Between a lifter's suction cup and the stem it hangs on sits a loose ring, which backs the cup's head. Forty are needed a year.

- Datum: the top of the cup's steel boss, 32 mm across. Around it, level with it, lies the cup's rubber top, 110 mm across, on a steel plate.
- A face seal lies in the boss, in a groove from 20 to 25.6 mm across, and must be covered by a flat face.
- The stem's shoulder, 25 mm across, presses on the ring from above. Its shank is 16.94 mm across, with an O-ring 6 mm below the shoulder, and reaches down 29 mm; the last 15 mm are a G3/8 thread, which screws into the boss.
- That shank must enter the boss by at least 10 mm, yet stay clear of a screen 14 mm down.
- The cup may be pushed sideways with 250 N at its lip, 56 mm below the datum.

The shank fixes the height within narrow limits: 29 mm less 10 to 14 mm in the boss leaves 15 to 19 mm. I take 17 mm, so 12 mm of thread engages and 2 mm stays free above the screen.

A ring only as wide as the boss would back the cup at 16 mm radius. This one spreads to 74 mm across and backs the plated part of the cup's head out to 37 mm, which steadies it when the lip is pushed sideways with 14 N m.

Full height is needed only under the shoulder. From a 27 mm top the ring slopes down to a rim 5 mm thick, which saves weight.

The bore is 17 mm and close to the shank, with a 0.8 mm chamfer on top to lead the O-ring in. The underside is one flat face for the seal.

It is turned from 6061 bar: cone and bore in one holding, then the seating face.

CAD program (CadQuery, mm):

```python
"""Cup flange."""

import cadquery as cq

CONE_D, CONE_H, CONE_RIM, CONE_TOP_D = 74, 17, 5, 27
SEAT_D = 17

bore = SEAT_D / 2

result = (
    cq.Workplane("XZ")
    .polyline([
        (bore, 0),
        (CONE_D / 2, 0),
        (CONE_D / 2, CONE_RIM - 1),
        (CONE_D / 2 - 1, CONE_RIM),
        (CONE_D / 2 - 4, CONE_RIM),
        (CONE_TOP_D / 2, CONE_H),
        (bore + 0.8, CONE_H),
        (bore, CONE_H - 0.8),
    ])
    .close()
    .revolve(360, (0, 0, 0), (0, 1, 0))
)
```
